The service door in a milling machine's iron column is held shut by a hand knob, and the part to design is the piece on the knob's inner end that swings behind the door frame. Measured from the knob's axis and the door's outer face, the 11.9 mm shank ends 16 mm in, has two flats 9 mm apart over its last 3 mm, and takes an M5 screw with a 9.5 mm head; the frame's edge lies 20 mm from the axis, its back face 13 mm in, and the pocket behind it ends 36 mm from the axis. A quarter turn must free the door, a 24 mm spring washer presses on the piece from the door's side, the only other load is a hand's pull, iron dust gets everywhere, and we need 2,500 a year.

The knob has to turn this piece behind the frame and clear of it again, so a flat finger with a flatted hole is enough. It is laser cut from 3 mm DC01 sheet, tumbled, and zinc plated against rust. The 3 mm matches the length of the knob's flats, so the plate fills the space between their shoulder and the washer under the screw head. On a shank that ends 16 mm in, though, the finger has no room to swing: its front lies 16 - 3 = 13 mm in, level with the frame's back face, and that face is as cast, so a frame slightly too thick stops it. The knob's designer is therefore asked for a shank 1 mm longer, which ends 17 mm in, with the flats still over its last 3 mm; the finger's front then lies 17 - 3 = 14 mm in, which leaves a gap of 1 mm. The door's boss ends 12.3 mm in, so the spring washer has 14 - 12.3 = 1.7 mm to fill, and still presses: a wave washer of its size stands 2.5 mm or more when free. A sand-cast face can lie more than 1 mm off, so the column's designer is asked to have each frame gauged, and ground back wherever its back face lies more than 13.5 mm in; at least 14 - 13.5 = 0.5 mm then remains.

The slot is 12 x 9.1 mm. That leaves 0.1 mm of play across the flats, and the 9.5 mm head still covers the slot's edge by 0.2 mm on each side; a slot wider than the head would slip over it. But 0.2 mm is too little to hold the plate against the spring washer and a hand's pull: an M5 button head may measure only 9.14 mm, which leaves 0.02 mm, and tumbling rounds the slot's edge. So an M5 washer 15 mm across and 1.2 mm thick goes under the head; it covers the edge by (15 - 9.1) / 2 = 2.95 mm on each side.

The tip reaches 30 mm from the axis: 10 mm behind the frame and 6 mm short of the pocket's end. The finger is 20 mm wide, so after a quarter turn it reaches only 10 mm toward the frame and clears the edge by 10 mm. The corners have 8 mm radii. The model below holds only the finger.

CAD program (CadQuery, mm):

```python
"""Latch cam.

Origin on the knob's axis, in the face toward the screw head; z points out
toward the door, and x toward the frame when the door is latched.
"""

import cadquery as cq

plate = (
    cq.Workplane("XY", origin=(10, 0, 0))
    .rect(40, 20)
    .extrude(3)
    .edges("|Z")
    .fillet(8)
)

# Fits the knob's flats; a 15 mm washer under the screw head covers its edge
window = (
    cq.Workplane("XY")
    .rect(2 * 6, 2 * 4.55)
    .extrude(3)
    .edges("|Z")
    .fillet(1)
)

result = plate.cut(window)
```
